Rack units are drawn forward by a handle on each mounting ear. This one serves both ears, which mirror each other.

Datum: the middle of the handle's foot on the ear's front face; x toward the rack's edge, z up, in mm.
- The ear is 2 thick, with countersunk holes for M3 screws from behind at x 0, z ±48.
- An M6 rack screw sits at x 5.45, z −23.6 (on the other ear the same, mirrored). It must be driven from the front with the handle in place.
- The front bezel ends at x −3.7.
- A lamp housing begins at z 60.6; the rack unit below begins at z −62.
- Pull: 200 N straight forward.
- Dry indoor air, bare hands.
- 3,000 a year.

The rack screw's head overlaps the place where a plain 6 mm bar would stand, so the handle needs a thin waist with thick ends. That shape, 3,000 times a year, suits zinc die casting, powder coated.

The handle is 6 mm thick, 120.8 high and stands 26 out. Over the screw only a 1.7 mm web remains. Its face lies 6.25 mm from the screw's axis, which clears an M6 head. The lip along the front edge is dished by 0.7 mm, so it stays 3.15 mm from that axis. That alone would let a 5 mm hex key pass, 5.8 over its corners, but not the 8 mm blade of the No. 3 driver for a cross-head M6, which held straight would strike the lip by 0.85 mm. A round notch therefore takes the lip back to 5 mm from the axis, which leaves the blade 1 mm. The notch ends 1.25 mm short of the web's face, and the fingers keep the rest of the lip. The castings are tumbled before they are coated, to round the notches' edges.

The web is 26 mm deep in the direction of pull. One screw at each end doesn't clamp it, so it counts as a beam resting on two screws 96 apart: 200 x 96 / 4 = 4,800 N·mm on 191 mm³ gives 25 MPa, where cast zinc yields at about 200. Each M3 screw takes 100 N, about 20 MPa, in a tapped hole 7 mm deep.

Top and bottom are alike, each with its notch, so turning the casting over fits it to the other ear. The ends are cored to keep the metal even.

The part in FreeCAD (millimetres):

```python
"""Ear handle. Its web stands clear of the head of an M6 rack screw, and its notched lip of the screwdriver."""

import math

import FreeCAD as App
import Part
from FreeCAD import Vector

SIDES = (-1, 1)
HANDLE_W = 6
HANDLE_H = 120.8
HANDLE_OUT = 26
HANDLE_SPAN = 96
HANDLE_WEB = (-2.5, -0.8)
RACK_SCREW = (5.45, 23.6)  # below the middle on one ear, above it on the other, where the handle is turned over
NOTCH_D = 10  # for a No. 3 driver's blade of 8


def rounded(centre, width, height, inset=0):
    """A rectangle with corners of radius 2, its outline drawn in by the inset."""
    radius = 2 - inset
    corners = []
    for i, (sy, sz) in enumerate([(1, 1), (-1, 1), (-1, -1), (1, -1)]):
        middle = centre + Vector(0, sy * (width / 2 - 2), sz * (height / 2 - 2))
        angles = [math.radians(90 * i + a) for a in (0, 45, 90)]
        corners.append([middle + Vector(0, radius * math.cos(a), radius * math.sin(a)) for a in angles])
    edges = []
    for i, corner in enumerate(corners):
        edges.append(Part.Arc(*corner).toShape())
        edges.append(Part.LineSegment(corner[2], corners((i + 1) % 4)[0] if callable(corners) else corners[(i + 1) % 4][0]).toShape())
    return Part.Wire(edges)


def tapered(centre, width, height, depth, taper):
    """A rounded rectangle drawn out along X, narrowing by the taper in degrees."""
    inset = abs(depth) * math.tan(math.radians(taper))
    end = centre + Vector(depth, 0, 0)
    return Part.makeLoft([rounded(centre, width, height), rounded(end, width, height, inset)], True, True)


half, (back, web), hollow = HANDLE_W / 2, HANDLE_WEB, HANDLE_SPAN - 10
middle = (back + web) / 2

blank = Vector(middle, -HANDLE_OUT / 2, 0)
body = tapered(blank, HANDLE_OUT, HANDLE_H, half - middle, 1).fuse(
    tapered(blank, HANDLE_OUT, HANDLE_H, -half - middle, 1)
)
body = body.makeFillet(1, [e for e in body.Edges if abs(abs(e.CenterOfMass.x) - half) < 0.01])

top = hollow / 2 + 2
bottom = top - 0.7 * math.tan(math.radians(60))
y = -HANDLE_OUT - 1
recess = Part.Face(
    Part.makePolygon(
        [
            Vector(half, y, -top),
            Vector(half, y, top),
            Vector(half - 0.7, y, bottom),
            Vector(half - 0.7, y, -bottom),
            Vector(half, y, -top),
        ]
    )
).extrude(Vector(0, HANDLE_OUT + 2, 0))

body = body.cut(tapered(Vector(-half, -HANDLE_OUT / 2 + 1, 0), HANDLE_OUT - 10, hollow, back + half, 5))
body = body.cut(recess)
body = body.cut(tapered(Vector(half, -HANDLE_OUT / 2 + 8, 0), HANDLE_OUT + 4, hollow, web - half, 5))
for s in SIDES:
    body = body.cut(
        tapered(Vector(half, 9.5 - HANDLE_OUT, s * (HANDLE_H / 2 - 8.5)), 11, 11, web - half, 5)
    )  # cored out
body = body.makeFillet(
    0.5,
    [e for e in body.Edges if abs(e.CenterOfMass.x - web) < 0.01 and e.CenterOfMass.y < -0.1],
)

for s in SIDES:
    body = body.cut(
        Part.makeCylinder(
            NOTCH_D / 2,
            HANDLE_OUT + 1,
            Vector(RACK_SCREW[0], -HANDLE_OUT - 1, s * RACK_SCREW[1]),
            Vector(0, 1, 0),
        )
    )  # lets the screwdriver past the lip

for s in SIDES:
    body = body.cut(Part.makeCylinder(1.5, 7, Vector(0, -7, s * HANDLE_SPAN / 2), Vector(0, 1, 0)))

result = body
Part.show(result)
```
